This is the lowest plate of a quadcopter training kit: it lies under the inner ends of four arms and runs forward to the camera. From the body's centre (x right, y forward, mm), M3 screws pass up through it at (±28.5, 19.5), (±30, 33.5), (±28, −20.5), (±27.5, −34.5) and on a 30.5 square, and spacers stand on it at (±20, 114.5). A transmitter sits at (0, 74.5) on a 30.5 (M3) or 20 (M2) square, with leads tied alongside. From below, a driver must reach M2 screws at (±10, ±10), screws 18 from the centre on both axes, and M3 heads at (±30.3, 0.7). Each arm brings in 35 N of lift, up to 173 mm outside its outermost screw; low price and mass matter, and 1,000 are needed a year.

The plate has to spread four arm roots and carry a nose, cheaply and lightly. I use 2 mm glass-epoxy laminate, drilled and routed from sheet in one set-up.

- **Centre:** a star-shaped opening reaches out to the four M2 screws. Four 6 mm holes give the driver its way on the axes and keep at least 4.4 mm of plate to the outer edge.
- **Sides:** the edge is hollowed to 25.5 mm from the centreline, which clears the screw heads at 30.3 mm.
- **Screws:** the edge swells to a 5.3 mm radius round the outer root screws, leaving 3.7 mm beside each hole.
- **Nose:** it is about 36 mm wide between its screw lobes, with six windows that save mass and two tie notches on each side.

No inside corner is tighter than 1.2 mm, so a small carbide cutter can follow it. Strength decides the sheet: I estimate 50 MPa at 25 to 38 N per arm. At 35 N the same estimate gives 46 to 70 MPa, too near the strength of the cheaper phenolic sheet. Glass-epoxy laminate bears over 200 MPa in tension, at least 2.8 times as much (200 / 70). The plate weighs about 22 g in it, a third more than in phenolic.

The part in CadQuery (millimetres):

```python
"""Belly plate. Lies under the arm roots and runs on to the nose."""

import math
import cadquery as cq

PLATE_T = 2  # glass-epoxy laminate; phenolic is too weak for 35 N per arm
M2_CLEAR, M3_CLEAR = 2.2, 3.2
STACK, SMALL_STACK = 30.5, 20  # standard board patterns, M3 and M2
WHOOP, ACCESS_D = 25.5, 6  # standard board pattern, set diagonally, and the driver's way to it
FRONT_SEAT = 74.5
FRONT_NUT, REAR_NUT = (28.5, 19.5), (28, -20.5)
FRONT_POST, REAR_POST = (30, 33.5), (27.5, -34.5)
NOSE_POST = (20, 114.5)
LOBE_R, EAR_R, EDGE = 5.3, 4.7, 18.2
SEAT_R, SEAT_BLEND, SEAT_RUN = 5.5, 3, 6.4
TIE_NOTCHES = (42, 72.3)
WINDOW, WINDOW_R, WINDOW_PITCH, WINDOWS = (10.8, 8), 2.4, 12.7, 5
BELLY_WINDOWS = 64.6
STAR_TIP_R, STAR_FLANK = 3.2, (24, 13.8)
NOSE_WINDOW = [(0, 103, 2.3), (2, 107.5, 3), (0, 115.3, 1.3)]
REAR_LOBES = [(*REAR_POST, LOBE_R), (39.5, -27.8, -8), (*REAR_NUT, LOBE_R)]
FRONT_LOBES = [(*FRONT_NUT, LOBE_R), (40.7, 25.3, -8), (*FRONT_POST, LOBE_R)]


def seat_lobe(y):
    """The edge swells round a screw of a transmitter seat."""
    return [(EDGE + SEAT_BLEND, y - SEAT_RUN, -SEAT_BLEND), (STACK / 2, y, SEAT_R), (EDGE + SEAT_BLEND, y + SEAT_RUN, -SEAT_BLEND)]


def tie_notch(y, shoulder=1.5, half=2.9):
    """A notch in the edge for a cable tie."""
    return [(EDGE - shoulder, y - half, shoulder), (15.5, y, -1.2), (EDGE - shoulder, y + half, shoulder)]


BELLY = [(0, -52.5, -27), *REAR_LOBES, (45.5, 0, -20), *FRONT_LOBES, (22.7, 40.7, -4.5),
         *tie_notch(TIE_NOTCHES[0]), *seat_lobe(FRONT_SEAT - STACK / 2), *tie_notch(TIE_NOTCHES[1]), *seat_lobe(FRONT_SEAT + STACK / 2),
         (EDGE + 10, 101, -10), (*NOSE_POST, EAR_R), (11.3, 119.3, -5), (0, 116, 6)]


def tangent(row, following):
    """The ends of the line from one arc to the next."""
    (x0, y0, r0), (x1, y1, r1) = row, following
    heading = math.atan2(y1 - y0, x1 - x0) - math.asin((r1 - r0) / math.hypot(x1 - x0, y1 - y0))
    out_x, out_y = math.sin(heading), -math.cos(heading)
    return (x0 + out_x * r0, y0 + out_y * r0), (x1 + out_x * r1, y1 + out_y * r1)


def outline(rows):
    """The closed wire of a ring of arcs and their tangents."""
    tangents = [tangent(*pair) for pair in zip(rows, rows[1:] + rows[:1])]
    wire = cq.Workplane("XY").moveTo(*tangents[0][0])
    for (_, arrive), (leave, _) in zip(tangents, tangents[1:] + tangents[:1]):
        wire = wire.lineTo(*arrive).tangentArcPoint(leave, relative=False)
    return wire.close()


def symmetric(half):
    """The rows of a right half, with those of the left."""
    return half + [(-x, y, r) for x, y, r in reversed(half) if x]


def both(*places):
    """Each place on the right, and its twin on the left."""
    return [(side * x, y) for x, y in places for side in (1, -1)]


def square(pitch, y=0):
    return both((pitch / 2, y + pitch / 2), (pitch / 2, y - pitch / 2))


def diamond(pitch):
    reach = pitch / math.sqrt(2)
    return [(reach, 0), (0, reach), (-reach, 0), (0, -reach)]


def star():
    """The opening under the board stack."""
    (reach, r), tip = STAR_FLANK, SMALL_STACK / 2
    return outline(symmetric([(0, -reach, -r), (tip, -tip, STAR_TIP_R), (reach, 0, -r), (tip, tip, STAR_TIP_R), (0, reach, -r)]))


ROOT_NUTS, STUDS = both(FRONT_NUT, REAR_NUT), square(STACK)
MID_POSTS = both(FRONT_POST, REAR_POST)
NOSE_POSTS = both(NOSE_POST)

windows = (
    cq.Workplane("XY")
    .center(0, BELLY_WINDOWS)
    .rarray(1, WINDOW_PITCH, 1, WINDOWS)
    .rect(*WINDOW)
    .extrude(PLATE_T)
    .edges("|Z")
    .fillet(WINDOW_R)
)

result = (
    outline(symmetric(BELLY))
    .extrude(PLATE_T)
    .cut(star().extrude(PLATE_T))
    .cut(outline(symmetric(NOSE_WINDOW)).extrude(PLATE_T))
    .cut(windows)
    .faces(">Z")
    .workplane(origin=(0, 0, 0))
    .pushPoints(ROOT_NUTS + STUDS + MID_POSTS + NOSE_POSTS + square(STACK, FRONT_SEAT))
    .hole(M3_CLEAR)
    .pushPoints(square(SMALL_STACK, FRONT_SEAT))
    .hole(M2_CLEAR)
    .pushPoints(diamond(WHOOP))
    .hole(ACCESS_D)
)
```
